- The toothed segment that tilts a welding positioner's cradle from level to upright.
- Driven by a pinion of module 4 with 18 teeth and 20° pressure angle. The shafts are 288 mm apart.
- The cradle turns 95° between its steel stops.
- Torque about the tilt axis: 600 N m, at under 1 rpm, a few dozen times a day.
- It mounts on a hub with a 50 mm pilot, 8 mm long. Six M10 screws and two 10 mm pins lie on an 80 mm circle; the pins are at 90° to the line through two opposite screws.
- Seen from the hub's side with the cradle level, that line is level too, and the pinion lies 45° below its left end. Between the stops the pinion's place on the segment runs from 42° to 137°, counter-clockwise from that end.
- Open to dust, lightly greased.
- 120 needed each year.

A shaft distance of 288 mm less the pinion's 36 mm gives a pitch radius of 252 mm, a wheel of 126 teeth. Only part of that wheel is ever used, so the blank carries 120° of teeth. That covers the 95° of travel with at least 8° to spare at each end.

The blank is laser-cut from 20 mm C45. The laser hardens the edge, so it is tempered before the hob cuts the teeth. Bore and pin holes are cut in one set-up, which keeps the pins true to the axis.

The teeth carry 600 / 0.252 = 2.4 kN. Over a 20 mm face this bends their roots to about 70 MPa.

Straight sides run from the rim to a hub of 58 mm radius. Three 70 mm windows take out 1.8 kg. Eight holes match the hub: 11 mm for the screws, 10 mm for the pins that pass the torque.

CAD program (FreeCAD, mm):

```python
"""Sector. The tilt axis is z; x runs through two opposite screws, and the hub seats on the face at z = 20."""

import math
import FreeCAD as App
import Part
from FreeCAD import Vector

Z = Vector(0, 0, 1)
CLEAR = {3: 3.4, 4: 4.5, 5: 5.5, 6: 6.6, 8: 9, 10: 11, 12: 13.5}  # ISO 273 medium
LEAD_IN = 0.5  # chamfer on turned ends, shoulders and seats
BACKLASH = 0.1  # off each tooth


def polar(r, angle):
    return Vector(r * math.cos(math.radians(angle)), r * math.sin(math.radians(angle)), 0)


def ring(circle, count, first=0):
    return [polar(circle / 2, first + 360 * k / count) for k in range(count)]


MODULE, TEETH, FACE = 4, 126, 20
PITCH_R = MODULE * TEETH / 2
SECTOR_SPAN = (-4, 38)
PINION_ANGLE = 225
TRUNNION_PILOT = 50
TRUNNION_CIRCLE = 80
PIN_D = 10
SECTOR_HUB, SECTOR_WINDOWS = 58, [polar(160, angle) for angle in (238, 274, 310)]


def line(a, b):
    return Part.LineSegment(a, b).toShape()


def arc(r, start, end):
    return Part.Arc(polar(r, start), polar(r, (start + end) / 2), polar(r, end)).toShape()


def spline(points):
    curve = Part.BSplineCurve()
    curve.interpolate(points)
    return curve.toShape()


def rods(d, points):
    return [Part.makeCylinder(d / 2, FACE, p) for p in points]


def hob(first, gaps):
    """Involute gaps of 20 degrees; first is the angle of gap 0."""
    r, pressure = PITCH_R, math.radians(20)
    base, root, tip = r * math.cos(pressure), r - 1.25 * MODULE, r + 1.1 * MODULE
    flank = []
    for k in range(6):
        radius = root + (tip - root) * (k / 5) ** 1.5
        roll = math.acos(base / radius)
        half = (math.pi * MODULE / 2 + BACKLASH) / (2 * r) + math.tan(roll) - roll - math.tan(pressure) + pressure
        flank.append((radius, math.degrees(half)))
    left = [polar(radius, angle) for radius, angle in flank]
    right = [polar(radius, -angle) for radius, angle in flank]
    peak = Vector(tip + MODULE, 0, 0)
    gap = Part.Wire([
        spline(left),
        line(left[-1], peak),
        line(peak, right[-1]),
        spline(right),
        line(right[0], left[0]),
    ])
    cutter = Part.Face(gap).extrude(Z * FACE)
    return [cutter.rotated(Vector(0, 0, 0), Z, first + 360 * k / TEETH) for k in gaps]


def sector_blank():
    tip = PITCH_R + MODULE
    start, end = (PINION_ANGLE + 360 * k / TEETH for k in SECTOR_SPAN)
    lean = math.degrees(math.acos(SECTOR_HUB / (tip - 20)))
    outline = Part.Wire([
        arc(tip, start, end),
        line(polar(tip, end), polar(tip - 20, end)),
        line(polar(tip - 20, end), polar(SECTOR_HUB, end + lean)),
        arc(SECTOR_HUB, end + lean, start - lean + 360),
        line(polar(SECTOR_HUB, start - lean), polar(tip - 20, start)),
        line(polar(tip - 20, start), polar(tip, start)),
    ])
    blank = Part.Face(outline).extrude(Z * FACE)
    holes = rods(2 * 35, SECTOR_WINDOWS)
    holes += rods(CLEAR[10], ring(TRUNNION_CIRCLE, 6))
    holes += rods(PIN_D, ring(TRUNNION_CIRCLE, 2, 90))
    holes += rods(TRUNNION_PILOT, [Vector(0, 0, 0)])
    lead_in = Part.makeCone(TRUNNION_PILOT / 2, TRUNNION_PILOT / 2 + LEAD_IN, LEAD_IN, Vector(0, 0, FACE - LEAD_IN))
    return blank.cut(holes).cut(lead_in)


sector = sector_blank().cut(hob(PINION_ANGLE, range(SECTOR_SPAN[0], SECTOR_SPAN[1] + 1)))

result = sector
Part.show(result)
```
